Design the body of a three-pole 690 V fuse switch, 30,000 a year, that hangs on three busbars, either way up, and carries the contacts and a hinged fuse carrier. From the middle of its front rim, the poles lie at 0 and ±33 mm; the bars, 5 or 10 mm thick, have front faces 70 mm back and upper edges 58 mm up, 2 mm down and 62 mm down; straps 4 mm thick, 15 mm wide above and 13 mm below, have front faces 41 mm back; and a cable clamp of 18.6 × 16 mm, 69 mm down, is tightened to 10 Nm. The carrier turns 60° about an axis 13.3 mm back and 83 mm down, lifts off only when open, and is pulled with up to 200 N at 82 mm up, while the poles must withstand 8 kV in air of 55 °C. Contact covers, terminal hoods and rear guards snap into its side walls above and below, the hoods 3.6 mm and the guards 41.7 mm back, 76 mm up and down. A latch that locks it under the lowest bar goes on either rib with two 2.9 mm screws, 57 mm back and 5.5 mm up and down.

Hangers, pivots and insulation can all be one moulding at 30,000 a year, in flame-retardant PA6-GF30. The side walls are 2.5 mm thick. Walls between the poles reach 14.7 mm in front of the rim beside the fuses, which lengthens the path for a flashover.

Two ribs on the back carry six T-shaped claws, which reach 6 mm down behind the bars and work both ways up. If the top pair takes the whole pull, each claw sees about 120 N and its stem bends at 120 × 5.5 / 12 = 55 MPa. Fillers leave 5.2 mm for thin bars and break out for thick ones.

Feed straps go into pockets from behind. Terminal straps lie between rails in front, and each clamp stands in a well with 0.25 mm of play at its ends. The outer wells are open on their outer sides, but the ends stop a clamp after about 1.5° and the strap through it holds it too, so it can't turn further under 10 Nm.

The pivots are 7 mm round with flats 5 mm apart, set so that a slotted eye passes them only when the carrier is open.

The part in FreeCAD (millimetres):

```python
"""Base. Sizes run from the middle of its front rim: x across, y toward the busbars, z up."""

import math
import FreeCAD as App
import Part
from FreeCAD import Vector

DRAFT, WALL, PLAY = 0.6, 2, 0.25
SHUT_OFF = 3  # the lean of faces where the halves of a mould close on each other
WALL_R, RIB_R = WALL / 2, WALL / 4  # inside corners between walls, and at ribs and seats
POLE_PITCH = 33
POLES = (-POLE_PITCH, 0, POLE_PITCH)
PARTITION = POLE_PITCH / 2
SIDE, SIDE_IN, BASE_END, BASE_BACK = 52.9, 50.4, 89.6, 50
FLOOR, FLOOR_END, FLOOR_HALF = 48, 79, 42.5
RIM = -4  # raised parts of the front rim, which itself lies at 0; the closed carrier rests on them
TONGUE_Y, TONGUE_Z = 46.5, 62
CORNER_X, CORNER_Z = 44.5, (60, 64)  # the floor's corners are open behind the stops and pivots
PHASE_WALL, PHASE_TIP = 2.5, -14.7  # between the fuses the phase walls reach into grooves of the carrier
HOOD_CATCH, GUARD_CATCH, CATCH_D = (3.6, 76), (41.7, 76), 4.5
VENTS, VENT_SIZE = (10.7, 14.8, 20.5, 24.6, 30.3, 34.4), (2.5, 60.5)
SIDE_WINDOW = ((10.5, 61.5), (18.5, 61.5), (22, 60), (22, 57.5), (13, 56.5))
TAB_END = 49.5
COVER_TAB = ((0, TAB_END), (0, 37.5), (5, 37.5), (5, 36.7), (11.5, 36.7), (12.6, 38.2), (18, 38.2), (22.6, 39.2), (22.6, TAB_END))
COVER_START = 29.7
COVER_END = 56
JAW_GAP = 57.5
JAW_REACH = 2.5
LYRE_WIDE = 18
JAW_START = JAW_GAP / 2
LYRE_START = JAW_START + JAW_REACH
LYRE_Z = LYRE_START + LYRE_WIDE / 2
STRAP_Y, STRAP_THICK, FEED_WIDE, TAIL_WIDE = 41, 4, 15, 13
STRAP_BACK, RAILS = STRAP_Y + STRAP_THICK, (TAIL_WIDE / 2 + 0.3, TAIL_WIDE / 2 + 2.8)
FIX_Z = 54
POCKET_Z = (12.5, 60.5)
SCREW_HOLE = 4.5
TAPPING_HOLE = 3.2
BAR_Y = 70
BAR_PITCH = 60
BAR_THICK = 5
CLAWS, CLAW_STEM, CLAW_THICK, CLAW_PLAY, CLAW_DEEP, CLAW_BACK = (BAR_PITCH, 0, -BAR_PITCH), 4, 3.2, 0.2, 6, 17
PAWL_SCREWS = ((57, 5.5), (57, -5.5))
CAGE_Z = -69
CAGE_LONG = 16
CAGE_HALF = 9.3
PIVOT, PIVOT_D, PIVOT_FLATS, PIVOT_END = (13.3, -83), 7, 5, 44.4
OPENING = 60
ARM_ANGLE = 60
LIFT_ANGLE = ARM_ANGLE + OPENING
CHEEK_X = (43, 47.5)
STOP_LUG, STOP_LEAD = ((15, 25), (-5, -1.5)), 2  # the stop lug on the carrier's hinge arm, along and across that arm
HOOD_FOOT = 85.6
CARRIER_HALF = 51.7
ANY = (-200, 200)


def about(half, middle=0):
    return middle - half, middle + half


def outline(corners, x):
    """A face across the x axis from its (y, z) corners."""
    points = [Vector(x, y, z) for y, z in corners]
    return Part.Face(Part.makePolygon(points + points[:1]))


def block(x, y, z, draft=DRAFT):
    """A drafted box: along y it narrows from the first size of that pair to the second."""
    (x1, x2), (z1, z2) = sorted(x), sorted(z)
    inset = abs(y[1] - y[0]) * math.tan(math.radians(draft))
    low, high = (x1, x2, z1, z2), (x1 + inset, x2 - inset, z1 + inset, z2 - inset)
    if y[0] > y[1]:
        low, high = high, low
    return Part.makeWedge(low[0], min(y), low[2], high[2], high[0],
                          low[1], max(y), low[3], high[3], high[1])


def slot(centre, along, length, wide, deep):
    """A slot of this overall length, extruded by the vector deep."""
    reach = along * ((length - wide) / 2)
    tip = along * (wide / 2)
    side = along.cross(deep).normalize() * (wide / 2)
    a, b = centre - reach, centre + reach
    edges = [Part.LineSegment(a + side, b + side), Part.Arc(b + side, b + tip, b - side),
             Part.LineSegment(b - side, a - side), Part.Arc(a - side, a - tip, a + side)]
    return Part.Face(Part.Wire([e.toShape() for e in edges])).extrude(deep)


def pocket(x, y, z, radius):
    """A drafted box with all its edges rounded but those of its mouth."""
    box = block(x, y, z)
    return box.makeFillet(radius, [e for e in box.Edges if abs(e.CenterOfMass.y - y[0]) > 0.1])


def round_inside(shape, radius, longer, x=ANY, y=ANY, z=ANY):
    """Rounds the inside corners that are longer than this and lie between these sizes."""
    corners = []
    for edge in shape.Edges:
        if edge.Length > longer and all(low - 0.1 < v < high + 0.1 for vertex in edge.Vertexes
                                        for v, (low, high) in zip(vertex.Point, (x, y, z))):
            middle = edge.valueAt((edge.FirstParameter + edge.LastParameter) / 2)
            faces = shape.ancestorsOfType(edge, Part.Face)
            one, other = [face.normalAt(*face.Surface.parameter(middle)) for face in (faces[0], faces[-1])]
            # Beside an inside corner there is material in front of either face
            if one.cross(other).Length > 0.5 and shape.isInside(middle + (one - other) * 0.01, 1e-6, False):
                corners.append(edge)
    return shape.makeFillet(radius, corners)


def base_room():
    """The base's inside: drawn from the front in the middle, and from the rear behind the pivots."""
    middle = block(about(SIDE_IN), (RIM, FLOOR), about(BASE_END + 5))
    corner, shut_off = [block((CORNER_X, wall), (BASE_BACK, RIM), (CORNER_Z[0], BASE_END + 8), draft)
                        for wall, draft in ((SIDE_IN + 0.6, DRAFT), (SIDE + 5, SHUT_OFF))]
    return middle.fuse(corner.common(shut_off))


def claw_rib():
    """Lies across all three busbars and hangs on them, either way up, by its T-shaped claws, which take the pull of switching"""
    thin, thick = BAR_THICK + CLAW_PLAY, 2 * BAR_THICK + CLAW_PLAY
    across = Vector(2 * CLAW_THICK, 0, 0)
    low, high = about(1, CLAW_DEEP / 2)
    hook, filler, bridge = [outline(corners, -CLAW_THICK).extrude(across) for corners in (
        ((-1, -CLAW_STEM), (CLAW_BACK, -CLAW_STEM), (CLAW_BACK, 4), (thick + 1, CLAW_DEEP), (thick, CLAW_DEEP - 1), (thick, 0), (-1, 0)),
        ((thin, 1), (thick - 1.2, 1), (thick - 1.2, CLAW_DEEP), (thin + 1.5, CLAW_DEEP), (thin, CLAW_DEEP - 1.5)),
        ((thin, low), (thick, low), (thick, high), (thin, high)))]
    half = hook.fuse([filler, bridge])
    claw = half.fuse(half.mirror(Vector(0, 0, -CLAW_STEM / 2), Vector(0, 0, 1))).removeSplitter()

    side = outline(((BASE_BACK, -78), (BAR_Y - CLAW_PLAY, -72), (BAR_Y - CLAW_PLAY, 72), (BASE_BACK, 78)), -CLAW_THICK).extrude(across)
    side = side.fuse([claw.translated(Vector(0, BAR_Y, z + CLAW_STEM / 2)) for z in CLAWS]).removeSplitter()
    side = side.cut([Part.makeCylinder(TAPPING_HOLE / 2, across.Length, Vector(-CLAW_THICK, y, z), across) for y, z in PAWL_SCREWS])
    rib = block(about(CLAW_THICK / 2), (BASE_BACK, BAR_Y + CLAW_BACK), about(FLOOR_END)).common(side)
    # a post stiffens each stem
    posts = [block((0, 3.7), (BASE_BACK, BAR_Y + CLAW_BACK - 1), about(CLAW_STEM / 2 + 0.15, z)) for z in CLAWS]
    return rib.fuse(posts).removeSplitter()


pivot = Vector(0, PIVOT[0], -PIVOT[1])
lean = (BASE_END - TONGUE_Z) * math.tan(math.radians(DRAFT))  # the guard's drafted tongue bears all along this edge

# One quarter of the tray
side = outline(((0, 0), (BASE_BACK, 0), (BASE_BACK, TONGUE_Z), (TONGUE_Y + lean, TONGUE_Z), (TONGUE_Y, BASE_END), (5, BASE_END),
                (1, HOOD_FOOT - 0.2), (0, HOOD_FOOT - 0.2)), 0).extrude(Vector(SIDE, 0, 0))
base = side.fuse([
    block((SIDE_IN - 1, CARRIER_HALF), (0, RIM), (0, 33), draft=0),
    block((SIDE_IN, SIDE), (0, RIM), (11, 15.5), draft=0),
]).removeSplitter()
base = base.cut(base_room())

pivot_stud = Part.makeCylinder(PIVOT_D / 2, SIDE - PIVOT_END, Vector(PIVOT_END, 0, 0), Vector(1, 0, 0))
pivot_stud = pivot_stud.common(block((PIVOT_END, SIDE), about((PIVOT_D + 1) / 2), about(PIVOT_FLATS / 2), draft=0))
pivot_stud = pivot_stud.rotated(Vector(0, 0, 0), Vector(1, 0, 0), -LIFT_ANGLE).translated(pivot)

shoulder_x = CHEEK_X[1] + 0.3
shoulder = Part.makeCylinder(5, SIDE - shoulder_x, pivot + Vector(shoulder_x, 0, 0), Vector(1, 0, 0))
stop = block((shoulder_x, SIDE), (5, 30), (-20, -STOP_LUG[1][1]), draft=0)
stop = stop.rotated(Vector(0, 0, 0), Vector(1, 0, 0), -LIFT_ANGLE).translated(pivot)
stop = stop.common(block((shoulder_x, SIDE), (0, 10), (62.4, 71), draft=0))

# a pad ties the pivot to the stop
pads = [block((SIDE_IN - 1.4, SIDE - 1), (PIVOT[0], y), (70.8, BASE_END - 0.2)) for y in (6.9, 21.5)]

base = base.fuse([
    block((0, CORNER_X + PLAY), (FLOOR, BASE_BACK), CORNER_Z, draft=0),
    block((0, FLOOR_HALF), (FLOOR, BASE_BACK), (TONGUE_Z, FLOOR_END), draft=0),
    pivot_stud, shoulder, stop, *pads,
    block(about(0.75, PARTITION), (WALL + 1, -1), (COVER_END + 0.3, FLOOR_END - 1)),  # the phase wall rises to the hood
]).removeSplitter()

lead_in = Part.Face(Part.makePolygon([
    Vector(shoulder_x, 0, TONGUE_Z), Vector(shoulder_x + 1.5, 0, TONGUE_Z),
    Vector(shoulder_x, STOP_LEAD, TONGUE_Z), Vector(shoulder_x, 0, TONGUE_Z),
])).extrude(Vector(0, 0, FLOOR_END - TONGUE_Z))

through = Vector(SIDE_IN - 1 - SIDE, 0, 0)
window = outline(SIDE_WINDOW, SIDE).extrude(through)
openings = [window.makeFillet(1, [e for e in window.Edges if e.BoundBox.XLength > 1])]
for y in VENTS:
    openings.append(block((SIDE_IN - 1, SIDE), about(VENT_SIZE[0] / 2, y), about(VENT_SIZE[1] / 2), draft=0))
for y, z in (HOOD_CATCH, GUARD_CATCH):
    openings.append(Part.makeCylinder(CATCH_D / 2, through.Length, Vector(SIDE, y, z), through))
for y, z in ((4, 20), (6.6, 13.2), (38.5, 13.2), (45, 13.2)):
    openings.append(slot(Vector(SIDE, y, z), Vector(0, 0, 1), 6, 4, through))
tilt = math.radians(100)
openings.append(slot(Vector(SIDE, 4.4, 60.5), Vector(0, math.cos(tilt), math.sin(tilt)), 6, 2.6, through))
# The cover's notch, and the slit that frees the catch under it
openings.append(outline(COVER_TAB, SIDE).makeOffset2D(PLAY, 2).extrude(through))
openings.append(outline(((0, 34.4), (26, 32.4), (26, 33.4), (0, 35.4)), SIDE).extrude(through))

bore = SIDE - PIVOT_END - 1.5
pivot_hole = Part.makeCone(1.3, 1.3 - bore * math.tan(math.radians(DRAFT)), bore, pivot + Vector(SIDE, 0, 0), Vector(-1, 0, 0))
base = base.cut([lead_in, pivot_hole] + openings)

base = base.fuse(base.mirror(Vector(0, 0, 0), Vector(0, 0, 1))).removeSplitter()
base = base.cut([Part.makeCylinder(1.1, through.Length, Vector(SIDE, y, 0), through) for y in (HOOD_CATCH[0], GUARD_CATCH[0])])

# Phase walls
base = base.fuse([
    block(about(PHASE_WALL / 2, PARTITION), (FLOOR, WALL + 0.5), about(FLOOR_END - 0.5)),
    block(about(0.75, PARTITION), (WALL + 0.5, PHASE_TIP), about(COVER_START - PLAY)),
    claw_rib().translated(Vector(PARTITION, 0, 0)),
]).removeSplitter()
base = base.fuse(base.mirror(Vector(0, 0, 0), Vector(1, 0, 0))).removeSplitter()
base = base.fuse(block(about(FLOOR_HALF), (BASE_BACK, BASE_BACK + WALL), (-FLOOR_END, CAGE_Z + CAGE_LONG / 2 + WALL), draft=0)).removeSplitter()
base = round_inside(base, WALL_R, 10, y=(FLOOR, BASE_BACK + WALL))

# sills close the fuse bays under the covers' walls
ribs = [block(about(SIDE_IN), (FLOOR, STRAP_Y - WALL), about(0.85, z)) for z in about(COVER_START - 0.6)]
# A pocket takes the feed strap from behind; the terminal strap lies between two rails and its cage in a well, which take the screw's torque
well = about(CAGE_LONG / 2 + PLAY, CAGE_Z)
for x in POLES:
    ribs.append(block(about(10, x), (FLOOR, STRAP_Y - WALL), (POCKET_Z[0] - WALL, POCKET_Z[1] + WALL)))
    ribs.append(block(about(RAILS[1], x), (FLOOR, STRAP_BACK), (well[1] + RIB_R + PLAY, -LYRE_Z - 7.4)))
    ribs.append(block(about(RAILS[1], x), (FLOOR, STRAP_BACK), about(0.8, -LYRE_Z)))
    for side in (-1, 1):
        ribs.append(block([x + side * rail for rail in RAILS], (FLOOR, STRAP_Y + 1), (well[1] + RIB_R + PLAY, -COVER_START)))
    ribs.append(block(about(9, x), (FLOOR, STRAP_BACK), (0.2 - FLOOR_END, well[0])))
base = base.fuse(ribs).removeSplitter()
base = round_inside(base, RIB_R, WALL, about(SIDE_IN), (STRAP_Y - WALL, FLOOR), about(CORNER_Z[1]))

seats = []
for x in POLES:
    seats.append(pocket(about(FEED_WIDE / 2 + RIB_R, x), (BASE_BACK, STRAP_Y), POCKET_Z, RIB_R))
    seats.append(pocket(about(RAILS[1] - WALL, x), (BASE_BACK + WALL_R, STRAP_BACK + WALL), about(4.7, -FIX_Z), RIB_R))
    seats.append(block(about(FEED_WIDE / 2, x), (STRAP_Y + RIB_R, STRAP_Y - WALL), (JAW_START - PLAY, LYRE_START + LYRE_WIDE + 0.4), draft=0))
    seats.append(block(about(CAGE_HALF + 0.2, x), (FLOOR, BASE_BACK), well, draft=0))
base = base.cut(seats)

hole_y = (BASE_BACK + WALL_R, STRAP_Y - WALL)
down = Vector(0, hole_y[1] - hole_y[0], 0)
floor_holes = [Part.makeCylinder(SCREW_HOLE / 2, down.Length, Vector(x, hole_y[0], z), down) for x in POLES for z in about(FIX_Z)]
for side in (-1, 1):
    for x, z, length in ((37 * side, -4, 9), (25 * side, -4, 9), (36 * side, -4 - 9 * side, 9), (33 * side, -4 + 9 * side, 17)):
        floor_holes.append(slot(Vector(x, hole_y[0], z), Vector(1, 0, 0), length, 5.5, down))
for z in (-5, -16):
    floor_holes.append(block(about(3, -7), hole_y, about(3.5, z), draft=0))
base = base.cut(floor_holes)

result = base.removeSplitter()
Part.show(result)
```
